This plate carries a sequencer's temperature-controlled aluminium block and shakes with it in a 0.5 mm orbit at 3600 rpm; the datum is the middle of 3 × 8 wells at 9 mm pitch, on its top. The block (82 mm wide, y = −18.5 to 88, one M3 screw at (7, 29)) should lose little heat into it, and from each well a 3.5 mm glass rod reaches 4.5 mm down to its own photodiode, 1.2 mm high on a board at z = −6, with no light crossing over. It also meets a Peltier module (30 × 30 × 4, leads rearward at x = ±7) and 50 × 34 heat sink at (0, 71), M3 screws at (±20, 71), (±37, ±14), (±33, 36), probes of 6 mm at (−27, 21.5) and 8 mm at (33, 64), M4 rubber mounts at (±44, −30), (±44, 93), and 11.5 mm long magnets on 6 mm bushes at (±32, −24.5), tops at z = 8.9, all in an opening of 104 × 141 from y = −39; 200 yearly.

Heat and light decide the material. Black PET conducts heat far less than aluminium, so it separates the block from its surroundings, and it is opaque. It is milled, because pockets of several depths open from both faces.

The plate is 6 mm thick, the distance from the block down to the detector board. Each glass rod passes a 4.5 mm hole and ends in a cell 8.4 mm across and 1.8 mm deep that encloses its photodiode. At 9 mm pitch, 0.6 mm of black wall remains between cells.

The Peltier module sits in a through window of 30.4 mm with relieved corners, beside two slots for its leads. Around it, a recess 2.5 mm deep leaves 0.5 mm above the heat sink, so the sink presses on the module alone.

Seats 2.6 mm deep set the magnets' height. The block's screw gets a 4 mm hole for a threaded insert, as PET threads would wear. At 98 × 135 mm the plate has 3 mm all round to move in.

The model, in CadQuery:

```python
"""Mixer plate. Black PET: it insulates the block, and its 24 cells screen the detectors from each other."""

import cadquery as cq

CLEAR = {2: 2.4, 3: 3.4, 4: 4.5}
PLAY = 0.3


def pair(*points):
    """The points, and their mirror images on the left."""
    return [(side * x, y) for side in (1, -1) for x, y in points]


WELL_PITCH = 9  # microplate pitch, ANSI/SLAS 4
PLATE_T = 1.2
BLOCK_H = 8
GUIDE_HOLE = 4.5
DIODE_CELL = (8.4, 1.8)
MIXER_W, MIXER_Y, MIXER_T, MIXER_MOUNTS = 98, (-36, 99), 6, pair((44, -30), (44, 93))
FRAME_MAGNETS = pair((32, -24.5))
POT_BUSH = 6
POT_H = 11.5
POT_SEAT = BLOCK_H + PLATE_T - PLAY - POT_H
DETECTOR_SCREWS, BLOCK_SCREW = pair((37, -14), (37, 14)), (7, 29)
PELTIER, PELTIER_Y, PELTIER_LEADS, SINK, SINK_SCREWS = (30, 4), 71, 14, (50, 34, 40), pair((20, 71))
SINK_RECESS = PELTIER[1] - 0.5
LEAD_ROOF = 1
THERMISTOR_AT = (-27, 21.5)
CUTOUT_AT = (33, 64)
SHAKER_SCREWS = pair((33, 36))

seat = PELTIER[0] + 0.4

plate = (
    cq.Workplane("XY", origin=(0, sum(MIXER_Y) / 2, 0))
    .rect(MIXER_W, MIXER_Y[1] - MIXER_Y[0])
    .extrude(-MIXER_T)
    .edges("|Z")
    .fillet(4)
)

# Peltier seat, with relieved corners
plate = (
    plate.faces(">Z").workplane(origin=(0, PELTIER_Y, 0))
    .rect(seat, seat)
    .cutThruAll()
    .faces(">Z").workplane(origin=(0, PELTIER_Y, 0))
    .rarray(seat - 2, seat - 2, 2, 2)
    .circle(2.5)
    .cutThruAll()
)

# Peltier leads
leads = (
    cq.Workplane("XY", origin=(0, PELTIER_Y, -LEAD_ROOF))
    .pushPoints(pair((PELTIER_LEADS / 2, seat / 2)))
    .slot2D(18, 5, 90)
    .extrude(-MIXER_T)
)

# Heat sink recess
sink = (
    cq.Workplane("XY", origin=(0, PELTIER_Y, -MIXER_T))
    .box(SINK[0] + 4, SINK[1] + 4, MIXER_T - SINK_RECESS, centered=(True, True, False))
    .edges("|Z")
    .fillet(3)
)
plate = plate.cut(leads).cut(sink)

# Wells, with the diode cells from below
plate = (
    plate.faces("<Z").workplane(origin=(0, 0, 0))
    .rarray(WELL_PITCH, WELL_PITCH, 8, 3)
    .cboreHole(GUIDE_HOLE, *DIODE_CELL)
)

# Holes from above
plate = (
    plate.faces(">Z").workplane(origin=(0, 0, 0))
    .pushPoints([THERMISTOR_AT])
    .hole(7)
    .faces(">Z").workplane(origin=(0, 0, 0))
    .pushPoints([CUTOUT_AT])
    .hole(9)
    .faces(">Z").workplane(origin=(0, 0, 0))
    .pushPoints(MIXER_MOUNTS)
    .hole(CLEAR[4])
    .faces(">Z").workplane(origin=(0, 0, 0))
    .pushPoints(DETECTOR_SCREWS + SINK_SCREWS + SHAKER_SCREWS)
    .hole(CLEAR[3])
    .faces(">Z").workplane(origin=(0, 0, 0))
    .pushPoints([BLOCK_SCREW])
    .hole(4)
    .faces(">Z").workplane(origin=(0, 0, 0))
    .pushPoints(FRAME_MAGNETS)
    .cboreHole(CLEAR[3], POT_BUSH + 0.2, -POT_SEAT)
)

result = plate
```
